On the right side of a robot's forearm a small belt runs in the open. It needs a guard that also completes the forearm's shape.

Datum: z along the forearm from its rear joint, x from its middle plane, y from its axis. The seat is flat, at x 36.5, and starts at z 26. The casting's skin, which the guard carries on, bulges to x 46.5 at z 32 and to 47.5 from z 60 on. It is 84 deep in y, a rounded rectangle in section, and ends in a half circle of radius 42 about z 135.5.

Pulleys and their end screws reach x 43.6, up to 13 mm from y 0. In the seat are M2.5 threads, 5.5 deep, at (y, z) = (-14, 169), (±35, 100) and (±31, 36).

It moves with the arm at up to several hundred degrees a second, indoors, 0 to 40 °C, IP40. The belt is changed by removing the guard. 1,200 a year.

The guard is a shallow shell, 149 mm long and 11 mm deep, that has to stay light on a fast forearm. Moulded PC-ABS with a 2 mm wall does that, and its inside, at x 45.5 in the middle, keeps about 1.6 mm from the pulleys.

Its outside is the casting's own skin cut off at the seat, so the one surface carries on the other. A 0.5 mm straight land ends the rim, and sets it 0.2 to 0.4 mm back from the casting's edge. The lower end stands 0.8 mm off the casting at the seat and, with its taper, 1.0 mm at the skin, which leaves room for the gate's mark. The rim lies on the seat all round and keeps a 1 mm probe out.

The guard comes off for each belt change, so its screw holes must last. Five wells lead the M2.5 heads down to a 1.5 mm floor on the seat, and a steel sleeve pressed into a 4 mm hole there takes the clamping force. M2.5 x 6 screws then reach 4.5 mm into the threads. All wells and bosses are drawn along x, with their walls tapered for the mould.

CAD program (build123d, mm):

```python
"""Forearm belt cover."""

import math
from collections import namedtuple
from functools import cache
from types import SimpleNamespace as Sizes
from build123d import *

J2_HEIGHT = 345
ARM_LENGTH = 305
FOREARM_LENGTH = 300
J4_SEAM = 164.5
J5_AT = FOREARM_LENGTH - J4_SEAM
DRAFT = 1.3
LEAN = math.tan(math.radians(DRAFT))
REACH = 100  # the block that cuts a cover out of the skin reaches this far each way in y
BUTTON_HEAD = {2.5: (4.7, 1.4, 1.5), 3: (5.7, 1.65, 2), 4: (7.6, 2.2, 2.5)}
OUTPUT_PIN = Sizes(d=4, head=6, length=12, sunk=5, collar=())
WRIST_PIN = Sizes(d=4, head=4, length=12, sunk=5, collar=())
UNIT_25 = Sizes(od=115, flange=9, pcd=102, screws=12, m=4, start=15, body=90, spigot=90, depth=27.5, top=17, output=21, out_from=2.3, out_d=76, out_pcd=57,
                out_angles=range(15, 360, 30), pins=(0,), pin=OUTPUT_PIN, out_m=4, out_depth=6, shaft=35, in_d=42, in_end=-33.5, in_pcd=35.5, bore=29, grams=(1428, 420, 200))
UNIT_20 = Sizes(od=95, flange=8, pcd=84, screws=12, m=3, start=15, body=74, spigot=74, depth=25.5, top=15, output=19, out_from=2.3, out_d=62, out_pcd=46,
                out_angles=[22.5 + 45 * k for k in range(8)], pins=(0,), pin=OUTPUT_PIN, out_m=4, out_depth=6, shaft=26, in_d=34, in_end=-31.5, in_pcd=27.5, bore=21, grams=(938, 276, 95))
FLAT_17 = Sizes(od=66, flange=6.5, pcd=60.5, screws=6, m=2.5, start=30, body=55, spigot=0, depth=0, top=12, output=20, out_from=7, out_d=45, out_pcd=39,
                out_angles=(-24, 0, 24, 156, 180, 204), pins=(138,), pin=WRIST_PIN, out_m=3, out_depth=7.5, shaft=16, in_d=8, in_end=-4.5, in_pcd=0, bore=0, grams=(215, 155, 13))
MOTOR_400 = Sizes(watts=400, torque=1.27, square=60, corner=38.5, body=68, stack=24, length=95, cap=44, pilot=50, pcd=70, m=5, shaft=14, reach=19, socket=21, grams=(1350, 350))
MOTOR_200 = Sizes(watts=200, torque=0.64, square=54, corner=34, body=59, stack=18, length=84, cap=40, pilot=44, pcd=60, m=4, shaft=11, reach=20, socket=19, grams=(950, 230))
MOTOR_50 = Sizes(watts=50, torque=0.16, square=40, corner=26.5, body=40, stack=12, length=55, cap=30, pilot=30, pcd=46, m=3, shaft=8, reach=17, socket=14.5, grams=(420, 26))
Ball = namedtuple("Ball", "bore od width ball balls")
BEARING_60, BEARING_50, BEARING_40 = Ball(60, 78, 10, 4.5, 28), Ball(50, 65, 7, 3.75, 26), Ball(40, 52, 7, 3, 26)
J2_BELT = Sizes(pitch=5, length=375, width=9, driven=36, driver=24, at=10.3, start=-3.5, end=15.5)
J3_BELT = Sizes(pitch=5, length=410, width=9, driven=27, driver=19, at=10.3, start=-2, end=15.2)
J5_BELT = Sizes(pitch=3, length=213, width=6, driven=26, driver=25, at=-0.7)


def corners(u0, u1, v0, v1, r):
    """The four corner circles of a rounded rectangle."""
    return [(u0 + r, v0 + r, r), (u1 - r, v0 + r, r), (u1 - r, v1 - r, r), (u0 + r, v1 - r, r)]


def pitch_radius(belt, teeth):
    return teeth * belt.pitch / math.tau


def centres(belt):
    """The distance between the pulleys of an endless belt."""
    large, small = pitch_radius(belt, belt.driven), pitch_radius(belt, belt.driver)
    free = belt.length - math.pi * (large + small)
    return (free + math.sqrt(free ** 2 - 8 * (large - small) ** 2)) / 4


SHOULDER_ROWS = ((178, 66, 66, -66, 66, 2), (200, 66, 66, -66, 66, 2.15), (235, 66, 66, -65, 65, 2.8), (275, 66, 66, -63, 63, 4), (310, 66, 66, -63, 63, 5),
                 (J2_HEIGHT, 66, 66, -63, 63, 5.5))
ARM_ROWS = ((0, 49, 49, -63, 63, 10), (25, 48, 48, -59, 59, 8), (50, 45, 45, -50, 50, 6), (75, 41, 41, -40, 41, 4.6), (95, 43, 43, -35, 42.5, 4.4),
            (115, 51, 51, -31, 48, 5.4), (135, 61, 61, -28.5, 56, 7), (160, 62, 62, -28.5, 58, 7.5), (205, 62, 62, -29, 57, 7), (250, 62, 62, -38, 54, 6),
            (280, 62, 62, -49, 53, 6), (ARM_LENGTH, 62, 62, -53, 53, 6))
FOREARM_ROWS = ((-3, 41.5, 41.5, -41.5, 41.5, 2.8), (8, 41.5, 42, -41.5, 41.5, 3), (32, 38.5, 46.5, -42, 42, 4.4), (60, 38.5, 47.5, -42, 42, 5.5), (100, 38.5, 47.5, -42, 42, 6),
                (J5_AT, 38.5, 47.5, -42, 42, 6))
J2 = Sizes(z=J2_HEIGHT, unit=UNIT_25, bearing=BEARING_60, belt=J2_BELT, motor=MOTOR_400, motor_at=(0, J2_HEIGHT - centres(J2_BELT)), motor_face=38, motor_seat=(37.3, 31.5),
           radius=63, face=44.5, floor=49.5, seat=57, side=42, fork=(44.2, 271, 8.2), hole=65, pocket={1: 45, -1: 42.5}, channel={1: 32, -1: 29}, channel_floor={1: 49.5, -1: 52.5},
           lanes=[(48, corners(-38.5, 38.5, 228, 277, 6.5)), (42.5, corners(-38.5, 38.5, 228, 259, 6.5))], pcd=78, cup=96, cup_hole=62, journal=84, journal_pcd=75, journal_bore=52,
           stop=Sizes(radius=50.5, angle=42, span=50, width=14.3, depth=10, pad=Sizes(width=12, t=9.53, length=18), pin=(8, 24), pins=(-8, 8), m=5, screw=16, pcd=99, screws=(-20, 20)),
           swing=(-120, 120), clamp=(0, 296), anchor=21.5, cover_from=196, cover_screws=[(0, 396), (44, 318), (-44, 318), (41.5, 255), (-41.5, 255)])
J3_MOTOR_Y = 21
J3 = Sizes(z=ARM_LENGTH, unit=UNIT_20, bearing=BEARING_50, belt=J3_BELT, motor=MOTOR_200, motor_face=34, motor_seat=(31.3, 30.3),
           motor_at=(J3_MOTOR_Y, ARM_LENGTH - math.sqrt(centres(J3_BELT) ** 2 - J3_MOTOR_Y ** 2)),
           radius=53, face=41.5, floor=46.5, seat=52, side=39, fork=(41.2, 202, 8.2), hole=55, pocket={1: 39, -1: 36.5}, channel={1: 27, -1: 28}, channel_floor={1: 46.5, -1: 46.5},
           lanes=[(45, corners(-22, 10, 155, 203, 6.5)), (45, corners(-18, 10, 129.5, 170, 6.5)), (40.5, corners(-18, 10, 129.5, 160, 6.5))],
           pcd=66, cup=80, cup_hole=50, journal=72, journal_pcd=64, journal_bore=43,
           stop=Sizes(radius=43.5, angle=25, span=32, width=11.14, depth=7.5, pad=Sizes(width=9, t=6.35, length=11), pin=(6, 20), pins=(0,), m=4, screw=12, pcd=87, screws=(-10.5, 10.5)),
           swing=(-125, 155), clamp=(11, 228), anchor=18, cover_from=125, cover_screws=[(-42.5, 310), (22, 342), (43, 253), (-26, 237), (47, 200), (-21, 150)])
HATCH = Sizes(at=(0, 216), d=20, barb=21, flange=25, floor=64.7, t=1.2, wall=1.5, notch=5)  # belt inspection plug in the shoulder covers, with a notch to pry it out
J5 = Sizes(z=J5_AT, unit=FLAT_17, bearing=BEARING_40, belt=J5_BELT, motor=MOTOR_50, motor_at=(0, J5_AT - centres(J5_BELT)), motor_face=24,
           face=24.5, floor=29.5, seat={1: 36.5, -1: 31}, side=23, fork=(24.5, 94, 5.7), hole=52.5, pocket={1: 33.5, -1: 32.5}, channel={1: 29, -1: 29}, channel_floor={1: 29.5, -1: 29.5},
           journal=64, journal_pcd=58, journal_bore=35, journal_flange=2.5, journal_m=2.5, jacks=(0, 180), zero=(0, -36.5),
           stop=Sizes(radius=32, angle=270, span=14, width=6.38, depth=4, pad=Sizes(width=5, t=3.42, length=6), m=2.5, screws=(-15, 15)), swing=(-120, 120),
           cover_from=26, cover_screws=[(-14, 169), (35, 100), (-35, 100), (31, 36), (-31, 36)])
COVER = Sizes(wall=2, gap=0.3, end_gap=0.8, land=0.5, floor=1.5, room=0.7)  # the seam at the lower end has room for the gate's vestige, and the rim ends in a land
LIMITER = Sizes(outer=1.5, bore=0.3, tight=0.04)  # a steel sleeve in each screw hole of a cover takes the screw's load; over the thread's diameter


def at(side, height, spot=(0, 0)):
    """A place whose z looks out of one side, such as "-X"; spot lies on the two other axes."""
    k, origin, normal = "XYZ".index(side[1]), list(spot), [0, 0, 0]
    origin.insert(k, height)
    normal[k] = int(side[0] + "1")
    return Plane(origin, x_dir=(1, 0, 0) if k else (0, 1, 0), z_dir=normal).location


def prism(axis, face, start, end):
    plane, way = {"X": (Plane.YZ, Vector(1, 0, 0)), "Y": (Plane.XZ, Vector(0, 1, 0)), "Z": (Plane.XY, Vector(0, 0, 1))}[axis]
    return Solid.extrude(Pos(way * start) * (plane * face), way * (end - start))


def spun(axis, profile, spot=(0, 0)):
    """A solid of revolution through (radius, height) points."""
    return at("+" + axis, 0, spot) * Solid.revolve(Face(Wire.make_polygon([(r, 0, h) for r, h in profile])), 360, Axis.Z)


def section(z, left, right, front, back, fullness, over, pull):
    """A link's outline at z, drafted from the parting plane; over is how far it lies out on a round end."""
    middle = 0 if pull == "Y" else (front + back) / 2
    wide, deep, lean = (1 - over ** fullness) ** (1 / fullness), math.sqrt(1 - over ** 2), LEAN * min(fullness - 2, 1)
    points = []
    for k in range(32):
        turn = k * math.pi / 16
        turn += 0.15 * (1 - 2 / fullness) * math.sin(4 * turn)
        u, v, low, high = -wide * math.sin(turn), deep * math.cos(turn), 0.2, 1.5
        for _ in range(30):
            t = (low + high) / 2
            taper = lean * (math.hypot(t * u * right, 2) - 2) / (back - middle) if pull == "X" else 0
            low, high = (t, high) if abs(t * u) ** fullness + (math.hypot(t * v, over) + taper) ** fullness < 1 else (low, t)
        x, y = t * u * (right if u > 0 else left), t * v * (back - middle if v > 0 else middle - front)
        if pull == "Y":
            x -= lean * (math.hypot(y, 2) - 2) * t * u
        points.append(Vector(x, middle + y, z))
    return Wire([Edge.make_spline(points, periodic=True, parameters=list(range(33)))])


def even(rows, step=13):
    """Rows at even steps, on curves that pass through the given ones without overshooting."""
    gaps = [math.hypot(b[0] - a[0], max(abs(v - u) for u, v in zip(a[1:5], b[1:5]))) for a, b in zip(rows, rows[1:])]
    rates = [[(v - u) / h for u, v in zip(a, b)] for a, b, h in zip(rows, rows[1:], gaps)]
    level = [1] + [0] * 5
    slopes = [level, *([2 * p * q / (p + q) if p * q > 0 else 0 for p, q in zip(a, b)] for a, b in zip(rates, rates[1:])), level]
    out, count = [], round(sum(gaps) / step)
    for i in range(count + 1):
        s, k = i * sum(gaps) / count, 0
        while k < len(gaps) - 1 and s > gaps[k]:
            s, k = s - gaps[k], k + 1
        t, h = s / gaps[k], gaps[k]
        out.append([(1 + 2 * t) * (1 - t) ** 2 * a + t * (1 - t) ** 2 * h * p + t * t * (3 - 2 * t) * b + t * t * (t - 1) * h * q
                    for a, b, p, q in zip(rows[k], rows[k + 1], slopes[k], slopes[k + 1])])
    return out


@cache
def skin(rows, wheels=(), wall=0, pull="Y"):
    """A link's outside, or with a wall its inside; wheels names the ends (-1, 1) that are closed round a hinge."""
    rows = even(rows)
    near = [(rows[max(k - 1, 0)], rows[min(k + 1, len(rows) - 1)]) for k in range(len(rows))]
    walls = [[wall * math.hypot(1, (b[i] - a[i]) / (b[0] - a[0])) for i in (1, 2, 3, 4)] for a, b in near]
    rows = [(r[0], r[1] - w[0], r[2] - w[1], r[3] + w[2], r[4] - w[3], r[5], 0) for r, w in zip(rows, walls)]
    for way in wheels:
        end = rows[-1 if way > 0 else 0]
        rim = [(end[0] + way * (end[4] - end[3]) / 2 * over, *end[1:6], over) for over in (math.sin(math.radians(a)) for a in range(12, 85, 12))]
        rows = rows + rim if way > 0 else rim[::-1] + rows
    return Solid.make_loft([section(*row, pull) for row in rows])


def cover_forms(rows, joint, side, seat, m, hatch=None):
    """A side cover's outside and the room under it, which runs out through its open face."""
    wheels, start = (1, -1) if rows is ARM_ROWS else (1,), joint.cover_from + COVER.end_gap
    head, floor, far = BUTTON_HEAD[m][0] / 2 + COVER.room / 2, seat + COVER.floor, seat + 15
    notch = hatch and (hatch.at[0] + hatch.flange / 2 + 1, hatch.at[1])

    def zone(x, z):
        return prism("Y", Face(Wire.make_polygon([(side * x, z), (side * far, z + LEAN * (far - x)), (side * far, 5 * REACH), (side * x, 5 * REACH)])), -REACH, REACH)

    def along(profile, spot):
        return spun("X", [(r, side * x) for r, x in profile], spot)

    with BuildPart() as outside:
        add(skin(rows, wheels))
        add(zone(seat + COVER.land, start), mode=Mode.INTERSECT)
        extrude(outside.faces().filter_by(Plane.YZ)[0], COVER.land, dir=(-side, 0, 0))
        hole = (m + LIMITER.outer) / 2
        add([along([(0, seat), (hole, seat), (hole, floor), (head, floor), (head + 0.3, far), (0, far)], spot) for spot in joint.cover_screws], mode=Mode.SUBTRACT)
        if hatch:
            add(along([(0, seat), (hatch.d / 2, seat), (hatch.d / 2, hatch.floor), (hatch.flange / 2 + 0.2, hatch.floor), (hatch.flange / 2 + 0.4, far), (0, far)], hatch.at), mode=Mode.SUBTRACT)
            add(along([(0, hatch.floor), (hatch.notch / 2, hatch.floor), (hatch.notch / 2 + 0.2, far), (0, far)], notch), mode=Mode.SUBTRACT)
    with BuildPart() as room:
        add(skin(rows, wheels, COVER.wall))
        add(zone(seat - 1, start + COVER.wall), mode=Mode.INTERSECT)
        boss = head + 1.4
        add([along([(0, seat - 2), (boss, seat - 2), (boss + 0.4, far), (0, far)], spot) for spot in joint.cover_screws], mode=Mode.SUBTRACT)
        if hatch:
            add(along([(0, hatch.floor - hatch.wall), (hatch.flange / 2 + 1.5, hatch.floor - hatch.wall), (hatch.flange / 2 + 2, far), (0, far)], hatch.at), mode=Mode.SUBTRACT)
            add(along([(0, hatch.floor - hatch.wall), (hatch.notch / 2 + 1.5, hatch.floor - hatch.wall), (hatch.notch / 2 + 2, far), (0, far)], notch), mode=Mode.SUBTRACT)
    return outside.part, room.part


COVERS = {"Shoulder cover": (SHOULDER_ROWS, J2, 1, J2.seat, 3, HATCH),
          "Arm belt cover": (ARM_ROWS, J3, 1, J3.seat, 3), "Arm harness cover": (ARM_ROWS, J3, -1, J3.seat, 3),
          "Forearm belt cover": (FOREARM_ROWS, J5, 1, J5.seat[1], 2.5), "Forearm harness cover": (FOREARM_ROWS, J5, -1, J5.seat[-1], 2.5)}
name = "Forearm belt cover"

outside, room = cover_forms(*COVERS[name])
with BuildPart() as shell:
    add(outside)
    add(room, mode=Mode.SUBTRACT)

result = shell.part
```
